Swinging arm that carries beaker and probes beside a titrator. Datum: post axis, z = 0 on the base's top.
- Post: 11.97 mm, up to z 67. Friction washer, 21 across, 0.5 thick, on the base.
- A spring presses down with 95 N through an 18 mm shim at z 50.
- Stop lug on the base: radius 13, 60° long between the centres of its round ends, 3.6 wide, 3 high, at 180°. The arm swings from −137° to 43°.
- Beaker seat, 90 out: flange 73 × 7 resting at z 68, 70 mm thread hanging below. Over it a probe plate, 74 across, top at z 91. Both are PBT-GF30 and are welded into the drum ultrasonically.
- Electrode sleeve, 38.5 out: 16 mm, tapering to 15.83 at z 82, collar resting at z 92; held lightly.
- Cap, top of column: 31.2 plug, 9 long, from z 95.

Beaker, sample and probes weigh up to 0.5 kg and must hardly sag. Splashes of dilute acid and alkali. 2,500 a year.

Column, arm and drum can be one piece, which leaves no joint to work loose. It is moulded in PBT-GF30 for stiffness.

Sag comes mostly from play on the post. The sleeve bears from z 0.5 to 50, and its bore is reamed to 12.1, since a moulded bore would keep its draft. The 0.13 mm of play over 49.5 tilts the arm by 0.24 mm at the beaker. The sleeve is 19 across, and four ribs tie it to the 36 mm column.

The arm is a channel open below, 26 deep, with a 3 mm top and drafted sides of about 2 to 2.7 mm, widening from 31 to 44 toward the drum. The drum is 80 across; a 70.3 hole in its 3 mm floor leaves a ledge for the beaker seat. A curved slot in the column's floor runs on the stop lug. Three small ribs in the 16.3 hole press on the electrode sleeve by 0.08 each.

CAD program (CadQuery, mm):

```python
"""Stand head. Upper column, arm and the drum that takes the probes and the beaker."""

import math
import cadquery as cq

DRAFT = 1
DEEP_DRAFT = 0.5
WALL, THIN_WALL, RIB = 3, 2.5, 1.8
ARM_L, ARM_ANGLE, SWIVEL = 90, -43, (-94, 86)
COLUMN_D = 36
ARM_TOP = 92
ARM_H = 26
ARM_W = (31, 44)
COLLAR_TOP = 95
POST_D = 12
SLEEVE_TOP = 50
FRICTION = (21, 0.5)
SWIVEL_STOP = (13, 60, 3.6)
DRUM_D = 80
DRUM_Z = 65
RING_THREAD = 70
PARK_X = 38.5
PARK_D = 16
PARK_SEAT_L, PARK_RIB, PARK_GRIP = 10, (1.6, 5), 0.08  # three ribs hold the sleeve in the arm


def lean(height, angle=DRAFT):
    """How far a drafted wall moves in over its height."""
    return abs(height) * math.tan(math.radians(angle))


def turned(profile, x=0):
    """Feature: a profile of (radius, z) revolved about the upright axis at x."""
    return (
        cq.Workplane("XZ", origin=(x, 0, 0))
        .polyline(profile)
        .close()
        .revolve(360, (0, 0, 0), (0, 1, 0))
    )


def boss(d, z0, z1, draft=0, x=0):
    """Feature: a round boss, d across at z0, that narrows toward z1 by its draft."""
    return turned([(0, z0), (d / 2, z0), (d / 2 - lean(z1 - z0, draft), z1), (0, z1)], x)


def arc_slot(plane, radius, start, sweep, width):
    """Sketch: a slot with round ends along an arc about the origin."""
    a0, a1 = math.radians(start), math.radians(start + sweep)
    mid, h = (a0 + a1) / 2, width / 2

    def at(r, angle, along=0):
        return (
            r * math.cos(angle) - along * math.sin(angle),
            r * math.sin(angle) + along * math.cos(angle),
        )

    return (
        plane.moveTo(*at(radius + h, a0))
        .threePointArc(at(radius + h, mid), at(radius + h, a1))
        .threePointArc(at(radius, a1, h), at(radius - h, a1))
        .threePointArc(at(radius - h, mid), at(radius - h, a0))
        .threePointArc(at(radius, a0, -h), at(radius + h, a0))
        .close()
    )


def stop_slot(plane, radius, arc, width, first, travel):
    """Sketch: the way of a stop lug, with play at its sides but hardly any at its ends."""
    short = math.degrees(0.25 / radius)
    return arc_slot(plane, radius, first - arc / 2 + short, travel + arc - 2 * short, width + 0.6)


floor, (narrow, wide) = FRICTION[1], ARM_W

# Arm, open below
head = (
    cq.Workplane("XY", origin=(0, 0, ARM_TOP))
    .workplane(invert=True)
    .polyline([(0, -narrow / 2), (ARM_L - 30, -wide / 2), (ARM_L - 30, wide / 2), (0, narrow / 2)])
    .close()
    .extrude(ARM_H, taper=DRAFT)
)
hollow = (
    cq.Workplane("XY", origin=(0, 0, ARM_TOP - ARM_H))
    .polyline([
        (0, THIN_WALL - narrow / 2),
        (ARM_L - 28, THIN_WALL - wide / 2),
        (ARM_L - 28, wide / 2 - THIN_WALL),
        (0, narrow / 2 - THIN_WALL),
    ])
    .close()
    .extrude(ARM_H - WALL, taper=DEEP_DRAFT)
)
head = head.cut(hollow)

# Column with its ribbed sleeve and swivel stop
head = (
    head.union(boss(COLUMN_D, ARM_TOP, floor, DEEP_DRAFT))
    .union(boss(COLUMN_D, ARM_TOP, COLLAR_TOP))
    .cut(boss(COLUMN_D - 2 * THIN_WALL, COLLAR_TOP, floor + WALL, DEEP_DRAFT))
    .union(boss(POST_D + 7, floor + WALL, SLEEVE_TOP, DEEP_DRAFT))
)
for w, h in ((COLUMN_D - 4, RIB + 0.4), (RIB + 0.4, COLUMN_D - 4)):
    rib = (
        cq.Workplane("XY", origin=(0, 0, floor + WALL))
        .rect(w, h)
        .extrude(SLEEVE_TOP - 10 - floor - WALL, taper=0.6)
    )
    head = head.union(rib)
stop = stop_slot(
    cq.Workplane("XY", origin=(0, 0, floor)),
    *SWIVEL_STOP,
    180 - ARM_ANGLE - SWIVEL[1],
    SWIVEL[1] - SWIVEL[0],
).extrude(WALL)
head = head.cut(boss(POST_D + 0.1, floor, SLEEVE_TOP)).cut(stop)

# Parking seat in the arm
end = ARM_TOP - PARK_SEAT_L
park_ribs = (
    cq.Workplane("XY", origin=(PARK_X, 0, end))
    .polarArray(PARK_D / 2 - lean(PARK_SEAT_L, DEEP_DRAFT) - PARK_GRIP + PARK_RIB[0] / 2, 0, 360, 3)
    .circle(PARK_RIB[0] / 2)
    .extrude(PARK_RIB[1], taper=DRAFT)
)
head = (
    head.union(boss(PARK_D + 4, ARM_TOP - WALL, end, DRAFT, PARK_X))
    .cut(boss(PARK_D + 0.3, ARM_TOP, end, DEEP_DRAFT, PARK_X))
    .union(park_ribs)
)

# Drum
r = DRUM_D / 2
drum = turned(
    [(0, DRUM_Z), (r - 0.4, DRUM_Z), (r, ARM_TOP - 0.8), (r - 0.8, ARM_TOP), (0, ARM_TOP)], ARM_L
)
head = (
    head.union(drum)
    .cut(boss(DRUM_D - 2 * WALL, ARM_TOP, DRUM_Z + WALL, DRAFT, ARM_L))
    .cut(boss(RING_THREAD + 0.3, DRUM_Z + WALL, DRUM_Z, DRAFT, ARM_L))
)

result = head
```
